Two parallel rods, 3,000 a year, carry the ejecting stroke of a robot pipette from a piston slide down to a tip ejector. Measured up from the rod's lower end, the ejector holds it at 0 to 3.5 mm in a socket 4.2 x 5.6 mm and draws it down with an M2.5 screw from below. An aluminium block guides it in a 5 mm bore from 41 to 56 mm. A return spring, 5.4 mm inside, stands on the block and must bear on the rod at 81 mm with up to 7.5 N; at rest the rod must hang against the block's lower face. The slide meets the upper end at 85 mm and pushes it 8 mm, with 65 N at most. Rod and spring must pass a 7.4 mm hole together.

The rod slides in aluminium and is struck on its end at every ejection, so I turn it from stainless 420, harden it and grind it. At 4.9 mm it has 0.1 mm of play in the bore, part of which the block's anodising takes up. Both rods are ground to a matched 85 mm, so that the slide pushes the ejector down level. At rest the springs press their lower clips up against the block, so the 44.6 mm from the lower side of the lower groove to the upper end must match too, for the slide to meet them together.

Two grooves, 3.2 mm across at the bottom, take standard E-clips. The upper clip holds the spring, and the lower one meets the block and sets the rest position. The clips are drawn 7 mm across; fitted ones can reach 7.3 mm, which still passes the 7.4 mm hole. Even in a groove, 65 N gives only 8 MPa.

The lower end has flats 4 mm apart over 4 mm. They fit the ejector's socket and keep the rod from turning while its screw is tightened. The M2.5 thread is 7 mm deep. Small chamfers ease both ends into their bores.

CAD program (CadQuery, mm):

```python
"""Push rod."""

import cadquery as cq

M25 = 2.5
BARREL_L = 72
BLOCK_T = 15
BLOCK_X = BARREL_L - BLOCK_T
SPRING_L = 25
ROD_GUIDE_D, ROD_PLAY, ROD_X, ROD_L, ROD_THREAD, ROD_CHAMFER = 5, 0.1, 16, 85, 7, 0.2  # the anodising takes 0.025 of the play
ROD_D = ROD_GUIDE_D - ROD_PLAY
FLATS_AF, FLATS_L = 4, 4  # held by the ejector, so that its screws can be turned from outside
CLIP_T = 0.6
GROOVE_D = 3.2
GROOVE_W = 0.65
CLIPS_X = [BLOCK_X - CLIP_T, BARREL_L + SPRING_L]
GROOVES = [CLIPS_X[0] - ROD_X, CLIPS_X[1] + CLIP_T - GROOVE_W - ROD_X]

rod = cq.Workplane("XY").circle(ROD_D / 2).extrude(ROD_L).edges("%CIRCLE").chamfer(ROD_CHAMFER)

for z in GROOVES:
    rod = rod.cut(cq.Workplane("XY", origin=(0, 0, z)).circle(ROD_D).circle(GROOVE_D / 2).extrude(GROOVE_W))

flats = (
    cq.Workplane("XY")
    .pushPoints([(0, s * (FLATS_AF + ROD_D) / 2) for s in (1, -1)])
    .rect(ROD_D, ROD_D)
    .extrude(FLATS_L)
)
rod = rod.cut(flats)
rod = rod.cut(cq.Workplane("XY").circle(M25 / 2).extrude(ROD_THREAD))

result = rod
```
